Each driven wheel of a 284 kg patrol robot runs in a housing that bolts to the hull and keeps wheel loads off the gearbox. Distances count outward from the hull boss's face.

The boss has an 80 mm bore and six M8 threads on a 100 circle. Two tapered rollers 32007 (35 × 62 × 18) sit at 25 to 43 and 81 to 99, the inner one fitted from the hull side. Between them a pressed sleeve, 44.08 across, fills 47 to 77. A 45 × 62 × 8 shaft seal sits at 101 to 109, and the turning hub begins at 111. A 50 mm locknut is tightened from the hull side. From 81 outward the wheel's rim, 146 inside, surrounds it all.

The tyre's middle is at 123, its radius 150. It may carry 1.39 kN upright and 1.11 kN sideways. The boss joint must hold gas at 60 kPa. Outdoors; 240 a year.

Everything here is round and on one axis, so it is turned from C45 bar, with the bearing seats ground. Zinc plating, passivated black, protects the outside; the bores are plugged for it.

A 79.94 spigot enters the boss by 27 and carries an O-ring groove 3.15 wide, with its floor at 76 mm diameter. The flange is 120 across and 12 thick, with six 9 mm holes. Both cup seats are 61.96, so the 62 mm cups press in, against shoulders of 54 bore. On the hull side the bore opens to 66, which passes the inner cup and leaves room round the locknut for a peg spanner.

The body is 78 across. Its weakest section is just outside the flange, where 78 surrounds 66. There the wheel gives 1.39 × 109 + 1.11 × 150 = 318 N·m, and on 22,700 mm³ that is 14 MPa. The housing is sized by its bearings and by stiffness, not by strength.

CAD program (build123d, mm):

```python
"""Cartridge. z runs outward along the axle; the hull boss's face is at z = 15."""

import math
from functools import cache
from build123d import *

BOSS_W, BOSS_BORE, BOSS_OD, BOSS_PCD = (-38, 15), 80, 120, 100
ROLLER_D = 62
ROLLER_W = 18
INNER_ROLLER = 40
OUTER_ROLLER = 96
WHEEL_SEAL = (116, 124)
CLEAR = {3: 3.4, 4: 4.5, 5: 5.5, 6: 6.6, 8: 9, 10: 11, 12: 13}
CUP_GRIP = 0.04
RING_GROOVES = {2: (2.65, 1.6), 2.5: (3.15, 2), 3.5: (4.5, 2.7), 5: (6, 3.9)}  # by the O-ring's cord: width, depth


def sin(angle):
    return math.sin(math.radians(angle))


def cos(angle):
    return math.cos(math.radians(angle))


def circle_of(d, count, start=0):
    """Points spaced evenly on a bolt circle."""
    return [(d / 2 * cos(start + 360 * k / count), d / 2 * sin(start + 360 * k / count)) for k in range(count)]


def both(value, middle=0):
    return (middle - value, middle + value)


def facing(origin, normal, x_dir=None):
    """A work plane; its x runs along X, or along Y if it faces sideways."""
    normal = Vector(normal).normalized()
    x_dir = Vector(x_dir or ((0, 1, 0) if abs(normal.X) > 0.9 else (1, 0, 0)))
    return Plane(origin, x_dir - normal * x_dir.dot(normal), normal)


def level(z, way=1):
    return facing((0, 0, z), (0, 0, way))


def outline(section):
    """A turned section as (radius, z). A corner is (diameter, z) or (diameter, z, chamfer)."""
    points = []
    for k, corner in enumerate(section):
        here, before, after = (Vector(c[0] / 2, c[1]) for c in (corner, section[k - 1], section[(k + 1) % len(section)]))
        cut = [here + (other - here).normalized() * corner[2] for other in (before, after)] if len(corner) > 2 else [here]
        points += [(p.X, p.Y) for p in cut]
    return points


def turned(section, mode=Mode.ADD):
    """Revolves a section about Z."""
    with BuildSketch(Plane.XZ) as half:
        Polygon(*outline(section), align=None)
    revolve(half.sketch, Axis.Z, mode=mode)


def studs(plane, points, d, height, mode=Mode.ADD):
    """Round bosses that stand on a plane."""
    with BuildSketch(plane) as plan:
        with Locations(*points):
            Circle(d / 2)
    extrude(plan.sketch, height, mode=mode)


def holes(plane, points, d, depth):
    """Flat-bottomed or through holes, down from a plane."""
    studs(plane, points, d, -depth, Mode.SUBTRACT)


def ring_groove(d, bore, z, cord):
    """The corners of an O-ring's groove in a spigot of diameter d, which sits in this bore."""
    width, depth = RING_GROOVES[cord]
    low, high = both(width / 2, z)
    return [(d, low), (bore - 2 * depth, low), (bore - 2 * depth, high), (d, high)]


CARTRIDGE_BOLTS = circle_of(BOSS_PCD, 6)
CARTRIDGE_FLANGE = BOSS_W[1] + 12
SLEEVE_OD = 44
CUP_SEAT = ROLLER_D - CUP_GRIP
CARTRIDGE_RING_AT = 6
CARTRIDGE_GROOVE = ring_groove(BOSS_BORE - 0.06, BOSS_BORE, CARTRIDGE_RING_AT, 2.5)
CARTRIDGE = [(ROLLER_D + 4, -12, 0.5), (BOSS_BORE - 0.06, -12, 1), *CARTRIDGE_GROOVE, (BOSS_BORE - 0.06, BOSS_W[1]), (BOSS_OD, BOSS_W[1], 0.5), (BOSS_OD, CARTRIDGE_FLANGE, 1), (78, CARTRIDGE_FLANGE, 2),
             (78, WHEEL_SEAL[1], 1), (CUP_SEAT, WHEEL_SEAL[1], 1), (CUP_SEAT, OUTER_ROLLER), (54, OUTER_ROLLER), (54, OUTER_ROLLER - 3), (SLEEVE_OD, OUTER_ROLLER - 3, 0.5),
             (SLEEVE_OD, INNER_ROLLER + ROLLER_W + 3), (54, INNER_ROLLER + ROLLER_W + 3), (54, INNER_ROLLER + ROLLER_W), (CUP_SEAT, INNER_ROLLER + ROLLER_W), (CUP_SEAT, INNER_ROLLER), (ROLLER_D + 4, INNER_ROLLER - 2)]


@cache
def make_cartridge():
    with BuildPart() as part:
        turned(CARTRIDGE)
        holes(level(CARTRIDGE_FLANGE), CARTRIDGE_BOLTS, CLEAR[8], CARTRIDGE_FLANGE - BOSS_W[1])
    return part.part


result = make_cartridge()
```
